Design the body that joins the two end shields of a 6.5 Nm electric motor, holds its stator and carries away about 170 W. All stations run from the front end. The shields' joint faces are 148.8 mm apart; their spigots are 5 mm long, 86 mm across in front and 92 mm behind. The steel stator, 91.16 mm across and 76.5 mm long, starts at 28.8 mm and enters from the rear; its front end turns are 82.5 mm across and need 3 mm of air. A 3 mm radial pin on the +x side at 97.8 mm locks it against 19.8 Nm peak. Four M4 screws enter the front at (±45, ±26), four M4 bolts run right through at (±26, ±45), and 3 mm dowels stand at (12, -46) in front and (20, 45.6) behind. Four M8 mounting screws with 13 mm heads lie on the diagonals, 57.5 mm from the axis. The body reaches 125 C and must pass a 110 mm square; 5,000 are needed yearly.

The outside can be the same from end to end, so I extrude it in 6063-T6 and saw it to length. A casting this deep would lose 2.6 mm a side to 1 degree of draft.

The section is a 98.3 mm cross with round-floored corner channels at 49 mm radius. They leave a 3.5 mm wall over the stator and 2 mm beside each mounting screw's head. The through bolts' 4.6 mm holes are part of the extrusion, so nobody drills 149 mm deep.

One chucking bores both spigot seats and the 91 mm stator seat on one axis. The seat ends at a 1 mm shoulder with an undercut. In front of it an 89 mm bore gives the end turns their air. The stator has 0.16 mm of interference; at 125 C the aluminium gives back 0.11 mm, so it stays tight. Heated to 180 C, the bore opens by about 0.33 mm and the stator drops in.

The part in CadQuery (millimetres):

```python
"""Housing."""

from math import hypot, radians, tan
import cadquery as cq

frame = 98.3
half = frame / 2
flange_t = 10.2
housing_end = 159
lead_in = 0.5
front_spigot_d = 86
rear_spigot_d = 92
spigot_h = 5
dowel_d = 3
dowel_hole_l = 7
front_dowel, rear_dowel = (12, -46), (20, 45.6)
screw_out, screw_side = 45, 26
side_screws = [(u * screw_out, v * screw_side) for u in (1, -1) for v in (1, -1)]
tie_bolts = [(u * screw_side, v * screw_out) for u in (1, -1) for v in (1, -1)]
housing_l = housing_end - flange_t
rib_out, rib_in, band_half, side_groove_floor = 30.5, 21.7, 10.8, 44
channel_r, channel_fillet, top_edge_r, rib_edge_r = 49, 3, 2, 0.8
tie_hole, side_thread_l = 4.6, 14
bore_relief_w, bore_relief_depth = 2, 0.4  # at the stator's shoulder
end_room_d, front_seat_l = 89, 7  # 3.2 of air round the front end turns
stack_at = 39
stator_d = 91
stator_pin_d = 3
stator_pin_at = 108


def revolved(points):
    """An outline of (radius, z), revolved about z."""
    return cq.Workplane("XZ").polyline(points).close().revolve(360, (0, 0, 0), (0, 1, 0))


def tapped_hole(d, pitch, thread_l):
    """A blind tapped hole that goes down from z = 0, with its drill's point."""
    drill, drill_l = (d - pitch) / 2, thread_l + 2 * pitch
    return revolved([(0, 0), (d / 2, 0), (d / 2, -thread_l), (drill, -thread_l), (drill, -drill_l), (0, -drill_l - drill * tan(radians(20)))])


def blind_hole(d, depth):
    """It goes down from z = 0, and ends in its drill's point."""
    return revolved([(0, 0), (d / 2, 0), (d / 2, -depth), (0, -depth - d / 2 * tan(radians(20)))])


def from_front(hole):
    """Turns a hole over, to go up from z = 0."""
    return hole.rotate((0, 0, 0), (1, 0, 0), 180)


def rounded_bar(width, height, r):
    return cq.Workplane("XY").box(width, height, housing_l, centered=(True, True, False)).edges("|Z").fillet(r)


def frame_body():
    """The cross of the housing: four flats, and a channel at each corner for the mounting bolts."""
    return (
        cq.Workplane("XY")
        .circle(channel_r)
        .extrude(housing_l)
        .union(rounded_bar(2 * rib_out, frame, top_edge_r))
        .union(rounded_bar(frame, 2 * rib_out, rib_edge_r))
        .edges("|Z")
        .filter(lambda e: abs(hypot(e.Center().x, e.Center().y) - channel_r) < 1e-3)
        .fillet(channel_fillet)
    )


def side_grooves():
    slope = (rib_in - band_half) / (half - side_groove_floor)
    return (
        cq.Workplane("XY")
        .polyline([(half + 1, band_half - slope), (half + 1, rib_in), (side_groove_floor, rib_in)])
        .close()
        .extrude(housing_l)
        .edges("<X")
        .fillet(0.6)
        .mirror("XZ", union=True)
        .mirror("YZ", union=True)
    )


def housing_bore():
    """(radius, z) from the rear: seat of the rear spigot, seat of the stator down to its relief and shoulder, room of the end turns, seat of the front spigot."""
    rear, seat, room, front = rear_spigot_d / 2, stator_d / 2, end_room_d / 2, front_spigot_d / 2
    shoulder, mouth = stack_at - flange_t, housing_l - spigot_h - 1
    relief, relief_top = seat + bore_relief_depth, shoulder + bore_relief_w
    return [(rear + lead_in, housing_l), (rear, housing_l - 2 * lead_in), (rear, mouth), (seat, mouth - 2),
            (seat, relief_top), (relief, relief_top), (relief, shoulder),
            (room, shoulder), (room, front_seat_l + room - front), (front, front_seat_l), (front, 2 * lead_in), (front + lead_in, 0)]


housing = (
    frame_body()
    .cut(side_grooves())
    .edges("|Z")
    .filter(lambda e: abs(abs(e.Center().x) - half) < 1e-3 and abs(abs(e.Center().y) - rib_in) < 1e-3)
    .fillet(rib_edge_r)
)
housing = housing.cut(cq.Workplane("XY").pushPoints(tie_bolts).circle(tie_hole / 2).extrude(housing_l))
housing = housing.cut(revolved([(0, housing_l), *housing_bore(), (0, 0)]))
for x, y in side_screws:
    housing = housing.cut(from_front(tapped_hole(4, 0.7, side_thread_l)).translate((x, y, 0)))
housing = housing.cut(from_front(blind_hole(dowel_d, dowel_hole_l)).translate((*front_dowel, 0)))
housing = housing.cut(blind_hole(dowel_d, dowel_hole_l).translate((*rear_dowel, housing_l)))
housing = housing.cut(
    cq.Workplane("YZ").center(0, stator_pin_at - flange_t).circle(stator_pin_d / 2).extrude(half)
)

result = housing
```
